Please design the drive shaft of a cam indexer. Distances run along it from the cam's middle. The cam, bore 36 mm, fills −30 to +30 and is driven by a 10 x 8 x 40 key to DIN 6885, centred at −2. A locknut M35 x 1.5, 9 wide, holds it from the + side; the shaft is slid in from the − side. Two taper bearings, bore 30 and width 12, have their inner faces at ±41. Lip seals for a 25 mm shaft sit from 56.5 to 61.5 on both sides. Each end, from 82 to 130, is 20 mm across for a pulley or switch cam, with a 6 x 6 x 40 key centred at 106. All keys face the same way. A belt pulls with 3,400 N at 106, turning with the shaft's rotation into full bending reversals, and peak torque is 21 N m. We need 600 a year.

Reversed bending governs. Where the 30 mm bearing seat steps down to 25 mm, at 53, the moment is 3,400 N x 53 mm = 180 N m, and 180,000 / 1,534 mm³ gives 117 MPa before the notch effect. So the shaft is turned from tempered 42CrMo4, with a 2 mm fillet there and 1.2 mm at the step to 20 mm.

A 43 mm collar from −36 to −30 stops the cam. Everything on the + side is 36 mm or less, so the shaft slides through the cam and the nut follows from the far end. A relief 32.6 mm across, just inside the cam's end face, gives the thread a clean start. The 35 mm diameter forms both bearing shoulders.

Chamfers at the 25 mm steps open the seal lips. Keyseats are 0.02 mm narrow to grip their keys, and facing one way they are milled in one holding. The seats are ground between centres.

The model, in build123d:

```python
"""Input shaft."""

from build123d import *

INPUT_BEARING = (30, 47, 12)
JOURNAL_D = 30.015
SHAFT_END, SHOULDER_X, END_D, STEP_D, SHAFT_BEVEL, STEP_BEVEL = 130, 82, 20, 25, 1.5, 1.2
DRIVE_KEY, DRIVE_KEY_X = (6, 6, 40, 3.5), 106
KEY_GRIP = 0.02  # P9 keyseats
CAM_KEY, CAM_KEY_X = (10, 8, 40, 5), -2
CAM_BORE, COLLAR_D, COLLAR_X, BEARING_X = 36, 43, 36, 41
CUP_X = BEARING_X + INPUT_BEARING[2]
CAM_SEAT_D = CAM_BORE - 0.005  # ground to suit its cam
NUT_THREAD = 35
RELIEF_D = 32.6
RELIEF_X = (26.5, 29.5)
SHAFT_FILLETS = [(d, way * x, radius) for d, x, radius in ((END_D, SHOULDER_X, 1.2), (STEP_D, CUP_X, 2)) for way in (1, -1)]
CAM_HALF = 30
SHAFT_STUB = [(JOURNAL_D, BEARING_X), (JOURNAL_D, CUP_X, 0.3), (STEP_D, CUP_X), (STEP_D, SHOULDER_X, STEP_BEVEL), (END_D, SHOULDER_X), (END_D, SHAFT_END, SHAFT_BEVEL)]
THREAD_RELIEF = [(CAM_SEAT_D, RELIEF_X[0]), (RELIEF_D, RELIEF_X[0]), (RELIEF_D, RELIEF_X[1]), (NUT_THREAD, RELIEF_X[1])]
SHAFT_OUTSIDE = [
    *[(d, -x, *bevel) for d, x, *bevel in reversed(SHAFT_STUB)],
    (NUT_THREAD, -BEARING_X), (NUT_THREAD, -COLLAR_X), (COLLAR_D, -COLLAR_X, 1), (COLLAR_D, -CAM_HALF, 0.5), (CAM_SEAT_D, -CAM_HALF),
    *THREAD_RELIEF, (NUT_THREAD, BEARING_X, 0.8), *SHAFT_STUB]


def outline(outside, inside=()):
    """The closed half section (radius, z) of a turned piece, with its chamfers cut."""
    rows = [*outside, *reversed(inside or [(0, outside[0][1]), (0, outside[-1][1])])]
    points = [Vector(row[0] / 2, row[1]) for row in rows]
    path = []
    for k, (row, point) in enumerate(zip(rows, points)):
        neighbours = points[k - 1], points[(k + 1) % len(points)]
        path += [point + (p - point).normalized() * row[2] for p in neighbours] if len(row) > 2 else [point]
    return [(p.X, p.Y) for p in path]


CAM_KEYSEAT = Plane((CAM_BORE / 2 - CAM_KEY[3], 0, CAM_KEY_X), x_dir=(0, 0, 1), z_dir=(1, 0, 0))
DRIVE_KEYSEATS = [Plane((END_D / 2 - DRIVE_KEY[3], 0, way * DRIVE_KEY_X), x_dir=(0, 0, 1), z_dir=(1, 0, 0)) for way in (1, -1)]
KEYSEATS = [(CAM_KEYSEAT, CAM_KEY), *[(seat, DRIVE_KEY) for seat in DRIVE_KEYSEATS]]

with BuildPart() as shaft:
    with BuildSketch(Plane.XZ) as section:
        Polygon(*outline(SHAFT_OUTSIDE), align=None)
        for d, x, radius in SHAFT_FILLETS:
            fillet(section.vertices().sort_by_distance((d / 2, x))[0], radius)
    revolve(axis=Axis.Z)
    for seat, (width, height, length, _) in KEYSEATS:
        with BuildSketch(seat):
            SlotOverall(length, width - KEY_GRIP)
        extrude(amount=height, mode=Mode.SUBTRACT)

result = shaft.part
```
